This part closes the underside of a 282 g toy robot and ties its body to its running gear, also in an 850 mm fall (2.4 J); from the drive turret's axis at floor level, x to the side and y to the rear, the turret is 40 mm across and leans a little as it swivels. The body's skirt leaves x ±42.8 and y -44.8 to 39.8, and grips in 1.32 mm slots at z 12.2, at front and rear middle and beyond x ±39; the gearbox's feet screw down at (±24.6, 0, 32). A 3.4 mm front axle turns at y -26, z 5.9, with wheels at x ±25.5, and a 2 mm rear axle, 54.5 long, lies at y 29.5, z 5, with 4 mm hubs at x ±23, each closed from below by a plate screwed at x ±16, 6.2 mm in front of its axle; the toy mustn't topple backward.

A plate 1.2 mm thick fits the skirt's slots with 0.06 mm to spare on each face. I mould it in ABS, which is tough in a fall, and let everything else grow from it up or down, so it needs no slides.

A ring of 21.5 mm inner radius guards the turret and leaves 1.5 mm for its lean. The gearbox stands on two posts of 5.4 mm. They are tall, so each has a web, 22 mm wide at the foot and 12 at the top. From the ring, two beams on each side run past the post to x 38.3, just short of the side slots, and carry the load out there instead of bending the plate.

The axles bear up into forked ribs that are open below, so they are simply laid in before the closing plates go on. The outer rear forks are closed at their ends and stop the axle sliding out. Two skids behind the rear axle, 1.6 mm off the floor, catch a backward tilt.

The model, in CadQuery:

```python
"""Base plate. About the turret's axis, at its height over the floor."""

import math
import cadquery as cq


class Form:
    """A smooth body, parted at y = 0. Rows: (along, from, to, fullest place, front depth, rear depth)."""

    def __init__(self, rows, n=2, past=1.5):
        self.rows = rows
        self.n = n  # how full the sections are: 2 an ellipse, 3 squarish
        self.past = past  # the sections' middle lies this far beyond the parting, which gives them draft


def centred(*rows):
    """Rows (z, half width, front depth, rear depth) of a body that is symmetric about x = 0."""
    return tuple((z, -a, a, 0, front, rear) for z, a, front, rear in rows)


FRONT, REAR = -1, 1
WALL = 1.2
DRAFT = math.tan(math.radians(0.8))
PIN_DRAFT = math.tan(math.radians(0.55))
UP, DOWN = 1, -1
SKIRT = Form(centred((2, 44.3, 46.3, 41.3), (12, 44, 46, 41), (22, 43.6, 45.4, 40.4)), 2.4, 2.3)
SCREW_L = 8
PILOT_D = 2.05
BOSS_D = 5.4
FRAME_WALL = 1.2  # base plate and gearbox
BASE_Z, GUARD_R, GUARD_Z, POST_X = 11.6, 21.5, (2.4, 17), 24.6  # the guard ring stays clear of the turret, which leans in its play when it pushes at a wall
BASE_PLAY = 0.2
SIDE_LUG_X = 39
BEAM_Y = 7
BEAM_Z = 18.6
FRONT_AXLE = (-26, 5.9)
FRONT_AXLE_D = 3.4
FRONT_WHEEL_X = 25.5
REAR_WHEEL_D, REAR_WHEEL_X, REAR_HUB_L, REAR_AXLE_L = 10, 23, 4, 54.5
REAR_AXLE = (29.5, REAR_WHEEL_D / 2)
KEEPER_SCREW = (16, -6.2)
KEEPER_RISE = 1.6
SKID_X, SKID_Y, SKID_Z = 9, (33, 38.4), 1.6  # two skids catch a tilt backward
SHAFT_D = 2
CASE_Z = 32
BASE_X = 42.55
BASE_GATE_X = 42


def stations(form, side, wall=0.0):
    """Fine rows (along, from, to, fullest place, depth) of one half, on curves through the form's rows that never overshoot; with wall, of the room inside it."""
    rows = [(*r[:4], r[4] if side == FRONT else r[5]) for r in form.rows]
    steps = [math.hypot(b[0] - a[0], max(abs(v - u) for u, v in zip(a[1:], b[1:]))) for a, b in zip(form.rows, form.rows[1:])]
    rates = [[(v - u) / h for u, v in zip(a, b)] for a, b, h in zip(rows, rows[1:], steps)]
    slopes = [rates[0], *([2 * p * q / (p + q) if p * q > 0 else 0 for p, q in zip(a, b)] for a, b in zip(rates, rates[1:])), rates[-1]]
    run, fine = [sum(steps[:i]) for i in range(len(steps) + 1)], []
    for i in range(241):
        s = run[-1] * i / 240
        k = min(sum(place <= s for place in run) - 1, len(steps) - 1)
        t, h = (s - run[k]) / steps[k], steps[k]
        fine.append([(1 + 2 * t) * (1 - t) ** 2 * a + t * (1 - t) ** 2 * h * p + t * t * (3 - 2 * t) * b + t * t * (t - 1) * h * q
            for a, b, p, q in zip(rows[k], rows[k + 1], slopes[k], slopes[k + 1])])
    out = []
    for i, (s, lo, hi, peak, deep) in enumerate(fine):
        a, b = fine[max(i - 6, 0)], fine[min(i + 6, 240)]
        thick = [wall * math.hypot(1, (v - u) / (b[0] - a[0])) for u, v in zip(a, b)]
        row = (s, lo + thick[1], hi - thick[2], peak, deep - thick[4])
        if row[4] > 1.2 and row[2] > peak + 1.2 and row[1] < peak - 1.2:
            out.append(row)
    return out


def lobe(form, row, wall):
    """The section at a row: the middle of its arch, its half widths to both sides, its height, and how far past the parting it starts."""
    _, lo, hi, peak, deep = row
    past = form.past + 0.35 * wall
    widen = (1 - (past / (deep + past)) ** form.n) ** (-1 / form.n)
    return peak, (peak - lo) * widen, (hi - peak) * widen, deep + past, past


def surface(form, side=FRONT, wall=0.0):
    """How far the form's skin lies from the parting, as a function of x and z."""
    fine = stations(form, side, wall)
    places = [r[0] for r in fine]

    def depth(x, z):
        k = min(max(sum(place <= z for place in places) - 1, 0), len(fine) - 2)
        t = (z - places[k]) / (places[k + 1] - places[k])
        mid, left, right, high, past = lobe(form, [a + (b - a) * t for a, b in zip(fine[k], fine[k + 1])], wall)
        return high * max(1 - (abs(x - mid) / (right if x > mid else left)) ** form.n, 0) ** (1 / form.n) - past

    return depth


def turned(profile, at=(0, 0, 0), axis=UP):
    """A solid of revolution from points (radius, height along the axis)."""
    points = [(r, axis * h) for r, h in profile]
    return cq.Workplane("XZ", origin=at).polyline(points).close().revolve(360, (0, 0, 0), (0, 1, 0))


def pin(d, at, axis, length, taper=0.0):
    """A round pin from at along axis, which narrows by taper on its way."""
    return turned([(0, 0), (d / 2, 0), (d / 2 - taper * length, length), (0, length)], at, axis)


def slab(x0, x1, y0, y1, z0, z1, taper=DRAFT):
    """A rectangle, run from z0 to z1 and narrowing on the way."""
    w, h, less = abs(x1 - x0), abs(y1 - y0), 2 * taper * abs(z1 - z0)
    return (
        cq.Workplane("XY", origin=((x0 + x1) / 2, (y0 + y1) / 2, z0))
        .rect(w, h)
        .workplane(offset=z1 - z0)
        .rect(w - less, h - less)
        .loft(ruled=True)
    )


def pilot(at, axis, deep):
    """The hole that a screw forms its thread in, with a lead-in."""
    r = lambda down: PILOT_D / 2 - (down - 3) * PIN_DRAFT
    return turned([(0, -0.2), (r(0) + 0.4, -0.2), (r(0.4), 0.4), (r(deep), deep), (0, deep)], at, axis)


def slot(x0, x1, axle, bore, low):
    """The way of an axle up into its bearing, with a lead-in at the height low."""
    (y, z), r = axle, bore / 2
    return (
        cq.Workplane("YZ", origin=(min(x0, x1), 0, 0))
        .polyline([(y - r, z), (y - r - 0.03, low + 0.45), (y - r - 0.5, low - 0.1), (y + r + 0.5, low - 0.1), (y + r + 0.03, low + 0.45), (y + r, z)])
        .threePointArc((y, z + r), (y - r, z))
        .close()
        .extrude(abs(x1 - x0))
    )


def saddle(x0, x1, axle, d, reach=None):
    """A forked rib under the base plate that an axle bears up into. With reach, the fork ends there and stops the axle's end."""
    (y, z), out = axle, math.copysign(1, x1 - x0)
    rib = slab(x0, x1, y - d / 2 - 1.35, y + d / 2 + 1.35, BASE_Z + 0.5, z - d / 2, PIN_DRAFT)
    return rib.cut(slot(x0 - out, reach or x1 + out, axle, d + 0.15, z - d / 2))


def keeper_places():
    """Where the top face of each keeper lies, under its axle."""
    return [cq.Vector(0, y, z - d / 2 - 0.15) for (y, z), d in ((FRONT_AXLE, FRONT_AXLE_D), (REAR_AXLE, SHAFT_D))]


def keeper_joints(at):
    """Where a keeper meets the ends of its two bosses."""
    return [at + cq.Vector(way * KEEPER_SCREW[0], KEEPER_SCREW[1], KEEPER_RISE) for way in (1, -1)]


top = BASE_Z + FRAME_WALL
outline = []
for side in (FRONT, REAR):
    depth = surface(SKIRT, side, WALL + BASE_PLAY)
    outline.append([(x, side * max(depth(x, top), 0) * (0 < k < 24)) for k in range(25) for x in [BASE_X * math.cos(k * math.pi / 24)]])
front, rear = outline
base = cq.Workplane("XY", origin=(0, 0, BASE_Z)).spline(front).spline(rear[::-1]).close().extrude(FRAME_WALL)
base = base.cut(slab(BASE_GATE_X, BASE_X + 2, -15, 15, BASE_Z - 0.1, top + 0.1, -DRAFT))  # a flat, which leaves room for the gate's stub

# Guard ring round the turret, and the gearbox's posts
base = base.union(turned([(0, GUARD_Z[0]), (GUARD_R + 1.25, GUARD_Z[0]), (GUARD_R + 1.4, BASE_Z + 0.8), (GUARD_R + 1.3, GUARD_Z[1]), (0, GUARD_Z[1])]))
for way in (1, -1):
    base = base.union(pin(BOSS_D, (way * POST_X, 0, CASE_Z), DOWN, CASE_Z - top + 0.5, -PIN_DRAFT))
    ends = [cq.Wire.makePolygon([cq.Vector(way * POST_X + end * (0.7 - (z - top) * PIN_DRAFT), y, z)
        for y, z in ((-11, top - 0.5), (11, top - 0.5), (6, CASE_Z), (-6, CASE_Z))], close=True) for end in (-1, 1)]
    base = base.union(cq.Workplane(obj=cq.Solid.makeLoft(ends, True)))
    for y in (-BEAM_Y, BEAM_Y):
        base = base.union(slab(way * (GUARD_R - 1), way * (SIDE_LUG_X - 0.7), y - 0.62, y + 0.62, top - 0.5, BEAM_Z, PIN_DRAFT))
    base = base.cut(pilot((way * POST_X, 0, CASE_Z), DOWN, 7.4))
    base = base.cut(pin(3.2, (way * POST_X, 0, BASE_Z - 0.1), UP, CASE_Z - BASE_Z - 8.7, DRAFT))
base = base.cut(turned([(0, 0), (GUARD_R + 0.2, 0), (GUARD_R, BASE_Z), (GUARD_R + 0.1, GUARD_Z[1] + 0.5), (0, GUARD_Z[1] + 0.5)]))

# The axles' saddles, the keepers' bosses and the skids
hub, end = REAR_HUB_L / 2 + 0.25, REAR_AXLE_L / 2 + 0.2
(y0, y1), low = SKID_Y, SKID_Z
for way in (1, -1):
    base = base.union(saddle(way * (FRONT_WHEEL_X - 2.6), way * (FRONT_WHEEL_X - 1.2), FRONT_AXLE, FRONT_AXLE_D))
    base = base.union(saddle(way * (REAR_WHEEL_X - hub - 1.4), way * (REAR_WHEEL_X - hub), REAR_AXLE, SHAFT_D))
    base = base.union(saddle(way * (REAR_WHEEL_X + hub), way * (end + 1.1), REAR_AXLE, SHAFT_D, way * end))
    ends = [cq.Wire.makePolygon([cq.Vector(way * SKID_X + side * (0.7 - (BASE_Z - z) * PIN_DRAFT), y, z) for y, z in ((y0, BASE_Z + 0.5), (y0 + 0.3, low + 2),
        (y0 + 2.3, low), (y1 - 0.8, low), (y1 - 0.15, low + 0.7), (y1, BASE_Z + 0.5))], close=True) for side in (-1, 1)]
    base = base.union(cq.Workplane(obj=cq.Solid.makeLoft(ends, True)))
for joint in (joint for at in keeper_places() for joint in keeper_joints(at)):
    r, up, deep = BOSS_D / 2, BASE_Z - joint.z, SCREW_L - WALL + 0.7
    base = base.union(turned([(0, 0), (r - 0.3, 0), (r, 0.3), (r + 0.07, up + 0.5), (r, deep + 1), (0, deep + 1)], joint.toTuple()))
    base = base.cut(pilot(joint.toTuple(), UP, deep))

result = base
```
